Clamps the two end caps of a valve onto its centre body.

- Outer faces of the caps' lugs: 57 mm apart. Holes 8.5 mm.
- At each end: a spring washer 1.6 mm thick and an M8 nut 6.8 mm high, tightened to 14 N m, about 9 kN of pull.
- Between the caps the stud passes an ear on the body, also with an 8.5 mm hole, or runs about 2.5 mm clear of the body.
- Room beyond each lug: 20 mm, to a loose flange ring.
- Outside air, damp at times, up to 150 °C.
- 8,000 a year.

A nut at each end needs only a straight rod with two threads. At 8,000 a year it is cut from drawn 304 wire, chamfered, and its threads are rolled. Rolling raises metal from a 7.14 mm shank to the 8 mm thread, so nothing is cut away.

Length follows from the stack: 57 + 2 × 1.6 + 2 × 6.8 = 73.8 mm. At 78 mm, 2.1 mm stands out beyond each nut, well inside the room.

Each thread is 14 mm long and starts 3.5 mm inside the lug's outer face, so the nut cannot run out of thread before it clamps.

The pull gives 9,000 / 36.6 = 246 MPa in the thread. Annealed 304 yields at 205 MPa, so the wire must be ordered cold drawn, to strength class 70 with 450 MPa.

The part in OpenSCAD (millimetres):

```openscad
// Stud.

$fn = 96;

THREAD_LEAD = 0.8;
STUD_D = 8;
STUD_SHANK = 7.14;
STUD_L = 78;
STUD_THREAD = 14;
eps = 0.01;

// A round on the z axis, between two heights.
module boss(d, low, high) {
    translate([0, 0, low])
        cylinder(d = d, h = high - low);
}

// The upper threaded end, with its lead chamfer.
module threaded_end() {
    rotate_extrude()
        polygon([
            [0, STUD_L / 2 - STUD_THREAD],
            [STUD_D / 2, STUD_L / 2 - STUD_THREAD],
            [STUD_D / 2, STUD_L / 2 - THREAD_LEAD],
            [STUD_D / 2 - THREAD_LEAD, STUD_L / 2],
            [0, STUD_L / 2]
        ]);
}

union() {
    threaded_end();
    mirror([0, 0, 1]) threaded_end();
    // The shank runs a little into both ends.
    boss(STUD_SHANK, -STUD_L / 2 + STUD_THREAD - eps, STUD_L / 2 - STUD_THREAD + eps);
}
```
